- Silver breastplate and belt on the front of a toy robot's black leg link; the toy's main ornament. There is no paint line.
- Datum: ankle axis y = 0, z = 0; y runs up the leg, z to the front, x = 0 in the middle.
- The leg's front is faceted. Along the middle it starts at y = 41 and stands at z = 11.6 (y = 45), 9.8 (y = 62), 11 (y = 74) and 8.2 (y = 89). It falls to about z = 0 to 2 at x = ±23. Below y = 41 it splits into two shins; at y = 28 their inner edges are 12.6 mm from the middle, and their fronts stand at about z = 3.4 to 4.4.
- Details of the leg stand proud of these facets on both sides, and the piece must clear them: shin plates up to y = 27.2; a thigh bar, whose inner edge runs from x = 24 at y = 29 to x = 20.2 at y = 45; a stud at x = 6.5 to 11.4, y = 58.4 to 61.1; a ridge at x = 10 to 19.8, y = 65 to 69.7.
- Holes in the leg: 2.24 mm at (0, 44), 2.55 mm at (±8, 84).
- When the toy lies down as a car, this face points at the floor and comes to rest on the edge of a cup at y = 45.5, z = 13.9. The motor presses it there at low power.
- 200,000 a year, fitted by hand.

With no paint, silver on black means a piece of its own, moulded in silver ABS. One moulding carries the whole pattern, so the line fits one part instead of a set of small plates.

Its back follows the leg's facets with 0.1 mm of gap. The front is built from overlapping plates that stand up to 1.7 mm proud of a common surface, each with a 0.6 mm bevel. The steps draw the collar, breast, belt, buckle and thigh plates without colour. All of them face forward, so the mould needs no slides.

The apron and buckle lie where the cup touches, at about z = 14. There the piece is over 2 mm thick and backed by the leg, so the landing only squeezes it.

Three 2.2 mm pegs hold it, with solvent cement. The one at y = 44 fits closely and locates the piece; the two at y = 84 have 0.35 mm of play for the scatter in shrinkage.

CAD program (FreeCAD, mm):

```python
"""Armour."""

import FreeCAD as App
import Part
from FreeCAD import Vector

GAP = 0.1
PEG_D = 2.2
ARMOUR_PEGS = [(0, 44), (8, 84), (-8, 84)]


def whole(half):
    """A symmetric outline from its right half."""
    return [*half, *((-p[0], *p[1:]) for p in half[::-1] if p[0])]


def inset(outline, by):
    corners = [complex(*p) for p in outline]
    hand = 1j if sum((a.conjugate() * b).imag for a, b in zip(corners, corners[1:] + corners[:1])) > 0 else -1j
    moved = []
    for a, b, c in zip(corners[-1:] + corners, corners, corners[1:] + corners[:1]):
        m, n = hand * (b - a) / abs(b - a), hand * (c - b) / abs(c - b)
        moved.append(b + by * (m + n) / (1 + (m * n.conjugate()).real))
    return [(p.real, p.imag) for p in moved]


def read_off(table, at):
    """The value between the rows (place, value) of a table."""
    (u0, v0), (u1, v1) = next((pair for pair in zip(table, table[1:]) if at <= pair[1][0]), table[-2:])
    return v0 + (v1 - v0) * (at - u0) / (u1 - u0)


def faceted(corners):
    """The convex solid around a set of corners."""
    corners = [Vector(*p) for p in corners]

    def height(triangle, p):
        a, b, c = (corners[i] for i in triangle)
        normal = (b - a).cross(c - a)
        return normal.dot(p - a) / normal.Length

    # Start from a flat, two-sided triangle and take in one corner after the other
    triangles = [(0, 1, 2), (0, 2, 1)]
    last = len(corners) - 1
    for i in [last, *range(3, last)]:
        seen = [t for t in triangles if height(t, corners[i]) > 1e-7]
        edges = {edge for a, b, c in seen for edge in ((a, b), (b, c), (c, a))}
        triangles = [t for t in triangles if t not in seen]
        triangles += [(a, b, i) for a, b in sorted(edges) if (b, a) not in edges]
    faces = [Part.Face(Part.makePolygon([corners[i] for i in (a, b, c, a)])) for a, b, c in triangles]
    return Part.Solid(Part.Shell(faces)).removeSplitter()


def deeper(grid, by):
    """A net of points (rows up the leg, each from side to side) moved into the material."""
    moved = []
    for i, row in enumerate(grid):
        moved.append([])
        for j, p in enumerate(row):
            along = grid[min(i + 1, len(grid) - 1)][j] - grid[max(i - 1, 0)][j]
            normals = [along.cross(row[k + 1] - row[k]).normalize() for k in (j - 1, j) if 0 <= k < len(row) - 1]
            step = (normals[0] + normals[-1]) * (by / (1 + normals[0].dot(normals[-1])))
            moved[-1].append((p + step, along))
    return moved


def net(rows):
    """Rows (y, half section) as a net of points."""
    return [[Vector(x, y, z) for x, z in whole(section[::-1])[::-1]] for y, section in rows]


def sections(rows, by):
    """The rows, moved into the material within their own planes."""
    return [[p - along * ((p.y - y) / along.y) for p, along in row] for (y, _), row in zip(rows, deeper(net(rows), by))]


def skin(rows, by=0):
    """The solid under a creased, lofted surface."""
    return Part.makeLoft([Part.makePolygon(ring + ring[:1]) for ring in sections(rows, by)], True, True)


LEG = [(-6, [(0, 2.6), (6, 2.6), (16.4, 2.6), (22, 2.6), (24, 1), (24.4, -3)]),
       (-2.5, [(0, 4.6), (6, 4.6), (16.4, 4.6), (22, 4.6), (24.1, 2.5), (24.6, -4.6)]),
       (8, [(0, 3.4), (6, 3.4), (16.4, 3.4), (24, 3.4), (26.6, 0.6), (27.3, -7)]),
       (15, [(0, 3.4), (6, 3.4), (16.4, 3.4), (24.2, 3.4), (26.7, 0.6), (27.6, -16.6)]),
       (28, [(0, 5), (6, 5), (14, 4.2), (24, 3.4), (26.6, 0.4), (27.5, -15)]),
       (35, [(0, 10.6), (6, 8.8), (12, 5.6), (20, 4.2), (25.2, 0.8), (26.1, -13.6)]),
       (45, [(0, 11.6), (6, 10), (12, 6.8), (19, 3.8), (24.4, 0.8), (25.3, -10)]),
       (54, [(0, 11.2), (6, 10.3), (12, 8.2), (19, 4.6), (23.8, 1), (24.8, -7)]),
       (62, [(0, 9.8), (6, 8.7), (12, 6), (19, 2.8), (23.4, 0), (24.4, -6.6)]),
       (74, [(0, 11), (6, 9.6), (12, 6.4), (19, 2.4), (23.4, 0), (24.4, -6)]),
       (89, [(0, 8.2), (6, 7.1), (12, 5), (19, 2.1), (23, 0), (24, -3.8)]),
       (95, [(0, 4.6), (6, 3.9), (12, 2.6), (17, 1.2), (21.5, -0.4), (22.5, -3)])]
ARMOUR = [(y, list(zip((0, 5, 12, 19, 28), heights))) for y, heights in (
    (26, (10, 9, 6.4, 5.6, 4.6)), (35, (12.4, 11, 7.5, 6, 3.4)), (45, (13.2, 12, 8.6, 5.6, 1.8)), (54, (13, 12.3, 10, 6.6, 2.4)), (62, (11.8, 10.9, 7.9, 4.7, 0.4)),
    (70, (12.6, 11.6, 8.2, 4.4, -0.6)), (79, (12.4, 11.2, 8, 4.2, -0.4)), (89, (10, 9.2, 6.8, 3.9, 0.4)), (97, (5.6, 5, 3.6, 1.8, -1)))]
ARMOUR_PLATES = [  # how far each stands proud, and its outline on one side
    (1.7, [(0, 89), (2, 89.4), (7, 93.4), (4, 94.8), (0, 94.8)]),  # collar
    (0.8, [(0, 78.6), (6.4, 81.6), (13, 86), (13.4, 90.4), (0, 90.6)]),  # breast
    (0.3, [(0, 68), (5.4, 69), (7, 75), (7, 83), (0, 80)]),
    (0.2, [(6, 74), (15, 75.6), (16.8, 82), (12.6, 87), (6, 82.4)]),
    (0.5, [(12.4, 90.2), (20, 90.6), (25.6, 88.6), (16.4, 80.8), (12.4, 85)]),  # shoulder points
    (0.9, [(0, 64.8), (6.4, 65.6), (5.2, 69.8), (0, 68.8)]),  # raised border
    (1, [(6.2, 65.8), (8.9, 72.6), (6.8, 75), (4.8, 69.6)]),
    (0.9, [(8.4, 72.4), (16, 74.4), (14.8, 76.8), (6.4, 75.2)]),
    (0.8, [(15.6, 74.5), (18.2, 81.8), (16.2, 82.4), (14, 76.4)]),
    (0, [(0, 58), (5, 58.4), (5.8, 66), (0, 66)]),  # waist
    (1.2, [(0, 46), (1.7, 46), (1.6, 59.2), (0, 59.2)]),  # buckle
    (1.1, [(1.2, 46.1), (5, 46.3), (4.8, 58.8), (1.1, 59)]),
    (0.5, [(4.4, 46.6), (17.6, 50.6), (17.4, 54.2), (4.4, 55.6)]),  # belt
    (0.1, [(3.8, 42.8), (10, 42.4), (24, 53.2), (17, 52), (3.8, 47.4)]),
    (0.7, [(10.8, 53.6), (18.2, 53.4), (18.6, 63.4), (12.6, 61.6)]),  # wings of the belt
    (1, [(17.8, 51.6), (26.4, 54.6), (25.4, 62.8), (18.1, 63.7)]),
    (0.8, [(0, 33.4), (1.8, 34), (4.2, 45.4), (0, 46.6)]),  # apron
    (0, [(1.2, 34.4), (3.6, 35), (7.6, 43.4), (3, 46)]),
    (0, [(14, 28.4), (23.8, 29.2), (17.8, 48.6), (10, 43.2)]),  # thigh, with ribs
    *((0.8, [(x - 2.8, y), (x + 2.4, y + 0.4), (x + 1.6, y + 3), (x - 3.5, y + 2.6)]) for x, y in ((17.4, 30), (16.5, 33.4), (15.6, 36.8), (14.7, 40.2)))]
BEVEL = 0.6


def armour_plate(proud, outline):
    """A bevelled plate on the armour's surface; one that starts at x = 0 lies across the middle."""
    outline = outline if outline[0][0] else whole(outline)
    heights = [proud + read_off([(at, read_off(section, abs(x))) for at, section in ARMOUR], y) for x, y in outline]
    return faceted([(*p, z - drop) for ring, drop in ((inset(outline, BEVEL), 0), (outline, BEVEL), (inset(outline, -0.12), 2.9 + proud / 2))
                    for p, z in zip(ring, heights)])


def make_armour():
    plates = []
    for proud, outline in ARMOUR_PLATES:
        plate = armour_plate(proud, outline)
        plates.append(plate)
        if outline[0][0] > 0:
            plates.append(plate.mirror(Vector(0, 0, 0), Vector(1, 0, 0)))
    armour = plates[0]
    for plate in plates[1:]:
        armour = armour.fuse(plate)
    armour = armour.cut(skin(LEG, -GAP))
    for at, root in zip(ARMOUR_PEGS, (12.4, 8.4, 8.4)):
        armour = armour.fuse(Part.makeCylinder(PEG_D / 2, 3.2, Vector(*at, root - 3.2)))
    return armour.removeSplitter()


result = make_armour()
Part.show(result)
```
